- Holds eight spring contacts of an RJ45 jack in place, so that plug forces of up to 1.8 N each do not work on their solder joints.
- Datum: jack face (depth), centreline (height), mid-plane (side).
- Legs: 0.4 mm high, 0.65 mm wide, straight from 11.4 mm depth. Places (height, side): (-5.45, ±1.53); (-4.55, 3.57), (-4.55, 0.51), (-4.55, -2.55); (-3.65, 2.55), (-3.65, -0.51), (-3.65, -3.57).
- Circuit board: front face at 14.4 mm. The legs are soldered into it after this part is on them, and solder needs room at the pads.
- Support rib below, at height -6.35.
- Housing wall in front, at 12.05 mm depth, from height -5.85 down.
- Press-fit tails come through the board at (-5.8, 4.85), (-7.0, 3.0), (-7.0, -1.8) and (-7.0, -4.85). An anvil needs 0.6 mm round each centre.
- Class V-0; 500,000 a year.

Eight legs in three rows would be slow to thread through holes, so the holder is moulded round them. Two plates close on the legs, each at its own row. PBT-GF30 V0 stands the heat of the soldering iron close by.

The block runs from 12.15 to 14.0 mm depth, which grips each leg over 1.85 mm. It leaves 0.65 mm of plastic under the lowest row and 0.85 mm over the highest. Two feet, 0.6 mm wide at the ends, stand on the board and keep the rest 0.4 mm off the pads.

It is 9.4 mm wide where the upper rows need it. The lower corners are cut back to a base of 4.4 mm, which leaves about 0.7 mm to the nearest press-fit tail for the anvil. The underside, at -6.3 mm, lies just above the rib.

CAD program (CadQuery, mm):

```python
"""Contact holder. Moulded round the eight legs, of a resin that bears the soldering; two feet keep it off the pads.
Height is x, side is z, and depth counts from the jack's face toward -y."""

import math
import cadquery as cq

DRAFT = 0.5
WALL = 1.05
GAP = 0.1
LAND = 0.5
BODY_START = 11.0
SEAM = 16.0
PITCH = 1.02
PIN_Z = [(3.5 - k) * PITCH for k in range(8)]
STRIP_T = 0.4
STRIP_W = 0.65
LOOP_R = 1.0
LOOP_X = -4.45
CRANK_D = 11.4
ROW = 0.9
LEG_X = LOOP_X - LOOP_R
# Each contact's offset across and its row
STRAIGHT, SHORT, LONG = (0, 0), (PITCH, 1), (-PITCH, 2)
CONTACTS = list(zip((LONG, SHORT, STRAIGHT) * 3, PIN_Z))
CONTACT_SPOTS = [(LEG_X + row * ROW, z + across) for (across, row), z in CONTACTS]
HOLDER_LOW, HOLDER_HIGH, HOLDER_W, HOLDER_BASE, STAND_OFF, FOOT_W = -6.3, -2.6, 9.4, 4.4, 0.4, 0.6
BOARD_T = 1.6
BOARD_D, HOLDER_D, HOLDER_X = SEAM - BOARD_T, BODY_START + WALL + GAP, LEG_X + ROW


def mirrored(*corners):
    """The corners of one side, and then those of the other."""
    return [*corners, *[(-x, y) for x, y in reversed(corners)]]


side, rear = HOLDER_W / 2, STAND_OFF - BOARD_D


def section(inset):
    """The holder's outline with its two feet, drawn in by the inset all round."""
    return mirrored(
        (side - inset, -HOLDER_D - inset),
        (side - inset, -BOARD_D + inset),
        (side - FOOT_W + inset, -BOARD_D + inset),
        (side - FOOT_W + inset, rear + inset),
    )


# Widest at HOLDER_X, with draft both ways from there
reach = HOLDER_HIGH - HOLDER_X
inset = reach * math.tan(math.radians(DRAFT))
holder = (
    cq.Workplane("ZY", origin=(HOLDER_HIGH, 0, 0))
    .polyline(section(inset)).close()
    .workplane(offset=reach)
    .polyline(section(0)).close()
    .workplane(offset=reach)
    .polyline(section(inset)).close()
    .loft(ruled=True)
)

# The corners leave room for the anvil under the press-fit tails
plan = (
    cq.Workplane("ZX")
    .polyline(mirrored((HOLDER_BASE / 2, HOLDER_LOW), (side, HOLDER_X - LAND), (side, HOLDER_HIGH)))
    .close()
    .extrude(-SEAM)
)
holder = holder.intersect(plan)

legs = (
    cq.Workplane("ZX", origin=(0, -CRANK_D, 0))
    .pushPoints([(z, x) for x, z in CONTACT_SPOTS])
    .rect(STRIP_W, STRIP_T)
    .extrude(CRANK_D - BOARD_D)
)

result = holder.cut(legs)
```
